- Job: close the underside of a pool robot's dry motor box, and carry its circuit board and drying bag.
- Datum: centre of the box's joint face, z up into the box.
- Box: opening 66.4 × 270 mm, corners R8; flange 97 × 297 mm.
- Screws, 3.5 mm, from below: x ±43 at y ±22, ±66, ±108; x ±32.3 at y ±142.9.
- Chassis posts: tops at z −5.4, at x ±43, y ±141.5, with longer screws through them. The two at x +43 carry pilots 7 mm across and 1.6 mm high.
- Seal: 3 mm rubber cord, its centreline 2 mm outside the opening, to be squeezed by a fifth.
- Board: underside at z 7.6; screws at x ±24, y 43 and 125.
- Bag: 44 × 64 × 12 mm, centred at y −88.
- Pump motor above the middle: from z 4.6.
- Load: 0.5 bar of pool water from outside.
- 20,000 a year.

The lid must stay flat enough to seal under 0.5 bar and locate everything that touches it. I mould it in PP-GF30, which resists pool water and is stiffer than plain PP.

The plate is 3 mm thick. As a strip over 75 mm it sees 0.75 × 0.05 × (75/3)² = 23 MPa, about a third of the material's strength. At 5 GPa the same strip bows 5 × 0.05 × 75⁴ / (32 × 5000 × 3³) = 1.8 mm into the box. That presses the plate onto the cord, so the joint stays shut, and leaves 5 mm under the pump motor.

Two ribs form the cord's groove. The outer rib and the screw bosses stop against the box with 2.4 mm left for the 3 mm cord, which sets the squeeze. The inner rib runs 4 mm into the opening with about 0.2 mm of play and centres the lid.

Underneath, one pilot enters a round seat and the other a slot with 0.8 mm of extra room each way, so scatter between two long mouldings cannot jam them. Four bosses 10 mm high carry the board, and a low wall grips the bag.

Ten cross ribs stiffen the plate under the board. A bare plate would strain the board at full depth: its bow would lean the bosses outward by about 0.65 mm at their tips, and the screws have only 0.2 mm of play in the board. The ribs are 2 mm thick, 6 mm high and 10.25 mm apart, and join the inner rib at both ends. They take a strip of that width from 23 to about 230 mm⁴, ten times as stiff, and cut the lean to about 0.07 mm. The bare plate towards the pump motor hangs on the nearest ribs too, so one rib stands beyond the board's screws to share it. If the first two carry half a span of bare plate, their load is (37.5 + 1.5 × 10.25) / (2 × 10.25) = 2.6 times as great, and the lean there is 0.17 mm, still within the play. Above the ribs, 4 mm stays free for the board's solder joints.

CAD program (CadQuery, mm):

```python
"""Box lid. The box's joint face, z = 0 in the brief, lies at z = 69.4 here."""

import math
import cadquery as cq

WALL = 3
DRAFT = 0.7
SIDES = ENDS = (1, -1)  # left and right; front and rear
PILOT, CLEAR, BOSS = 2.7, 3.9, 7.5  # for 3.5 thread-forming screws: pilot, clearance, boss
NOSE_D, NOSE_L, NOSE_PLAY, NOSE_SLACK = 7, 1.6, 0.2, 0.8  # the pilots on two chassis posts: diameter, height, play in their seats, and a slot's extra room each way
BOX_X = 33.2
BOX_Y = 135
BOX_R = 8
BOX_LID_Z = 64
BOX_JOINT_Z = 69.4
BOX_FLANGE = (48.5, 148.5)
BOX_FOOT = (43, 141.5)
BOX_NOSES = [(BOX_FOOT[0], side * BOX_FOOT[1]) for side in SIDES]  # the left one in a hole, the right one in a slot
BOX_SCREWS = [(x, y) for x in (-43, 43) for y in (-108, -66, -22, 22, 66, 108)] + [(x, y) for x in (-32.3, 32.3) for y in (-142.9, 142.9)]
BAG_SIZE, BAG_Y = (44, 64, 12), -88
BOARD_AT = (0, 84, 77)
BOARD_HOLE = (24, 41)
BOARD_RIBS, RIB_T, RIB_H, RIB_PITCH = 10, 2, 6, 10.25  # cross ribs under the board; the pitch is an eighth of the way between its screws


def tan(angle):
    return math.tan(math.radians(angle))


def outline(width, length, r=0, grow=0):
    """A rectangle with rounded corners, moved outward by grow."""
    sketch = cq.Sketch().rect(width + 2 * grow, length + 2 * grow)
    return sketch.vertices().fillet(r + grow).reset() if r else sketch


def prism(width, length, r, start, end, draft=DRAFT, grow=0):
    """An outline extruded from start to end, narrowing by the draft."""
    height = end - start
    plane = cq.Workplane("XY", origin=(0, 0, start))
    root = outline(width, length, r, grow)
    if not draft:
        return plane.placeSketch(root).extrude(height)
    tip = outline(width, length, r, grow - height * tan(draft))
    return plane.placeSketch(root, tip.moved(cq.Location(cq.Vector(0, 0, height)))).loft(ruled=True)


def turned(profile):
    """A profile of (radius, height) revolved."""
    return cq.Workplane("XZ").polyline(profile).close().revolve(360, (0, 0, 0), (0, 1, 0))


def peg(d, start, end, draft=DRAFT):
    """A round boss or hole, d across at start, narrowing by the draft."""
    r = d / 2
    return turned([(0, start), (r, start), (r - (end - start) * tan(draft), end), (0, end)])


def pilot(start, depth):
    """A thread-forming screw's hole with its lead-in, down from the face at start."""
    r = PILOT / 2
    return turned([(0, start + 1), (r + 0.4, start + 1), (r + 0.4, start), (r + 0.05, start - 0.6), (r + 0.05 - depth * tan(0.55), start - depth), (0, start - depth)])


def nose_seat(start):
    r, end = (NOSE_D + NOSE_PLAY) / 2, start + NOSE_L
    return turned([(0, start), (r + 0.4, start), (r, start + 0.4), (r, end), (0, end)])


def corners(at):
    """A place in the front left quarter, and its three mirror images."""
    return [(end * at[0], side * at[1]) for end in ENDS for side in SIDES]


def board_screws():
    return [(BOARD_AT[0] + x, BOARD_AT[1] + y) for x, y in corners(BOARD_HOLE)]


top, holes = BOX_LID_Z + WALL, BOX_SCREWS + corners(BOX_FOOT)
box_plan = (2 * BOX_X, 2 * BOX_Y, BOX_R)

piece = prism(2 * BOX_FLANGE[0], 2 * BOX_FLANGE[1], 6, BOX_LID_Z, top, draft=0)
piece = piece.union(prism(*box_plan, top, BOX_JOINT_Z, draft=0, grow=6.2).cut(prism(*box_plan, top, BOX_JOINT_Z, draft=0, grow=4.2)))
piece = piece.union(prism(*box_plan, top, BOX_JOINT_Z + 4, draft=2, grow=-0.1).cut(prism(*box_plan, top, BOX_JOINT_Z + 4, draft=-1, grow=-2.4)))

nest = (BAG_SIZE[0], BAG_SIZE[1], 4)
nest_wall = prism(*nest, top, top + 8, grow=1.6).cut(prism(*nest, top, top + 8, draft=-DRAFT, grow=-0.4))
piece = piece.union(nest_wall.translate((0, BAG_Y, 0)))

piece = piece.union(cq.Workplane("XY", origin=(0, 0, top)).pushPoints(holes).circle((BOSS + 0.5) / 2).extrude(BOX_JOINT_Z - top))
board_boss = peg(BOSS, top, BOARD_AT[2])
for x, y in board_screws():
    piece = piece.union(board_boss.translate((x, y, 0)))

ribs_y = [BOARD_AT[1] + BOARD_HOLE[1] - k * RIB_PITCH for k in range(BOARD_RIBS)]  # they keep the board's bosses upright; the last stands beyond its screws
rib = prism(2 * (BOX_X - 1), RIB_T, 0, top, top + RIB_H, draft=0.5)
for y in ribs_y:
    piece = piece.union(rib.translate((0, y, 0)))

nose_hole = nose_seat(BOX_LID_Z)
nose_d = NOSE_D + NOSE_PLAY
nose_slot = prism(nose_d, nose_d + 2 * NOSE_SLACK, nose_d / 2 - 0.05, BOX_LID_Z, BOX_LID_Z + NOSE_L, draft=0)
piece = piece.cut(nose_hole.translate((*BOX_NOSES[0], 0))).cut(nose_slot.translate((*BOX_NOSES[1], 0)))

for at in holes:
    clearance = peg(CLEAR, BOX_LID_Z + NOSE_L * (at in BOX_NOSES), BOX_JOINT_Z + 1, draft=-DRAFT)
    piece = piece.cut(clearance.translate((*at, 0)))
board_pilot = pilot(BOARD_AT[2], depth=10)
for x, y in board_screws():
    piece = piece.cut(board_pilot.translate((x, y, 0)))

result = piece
```
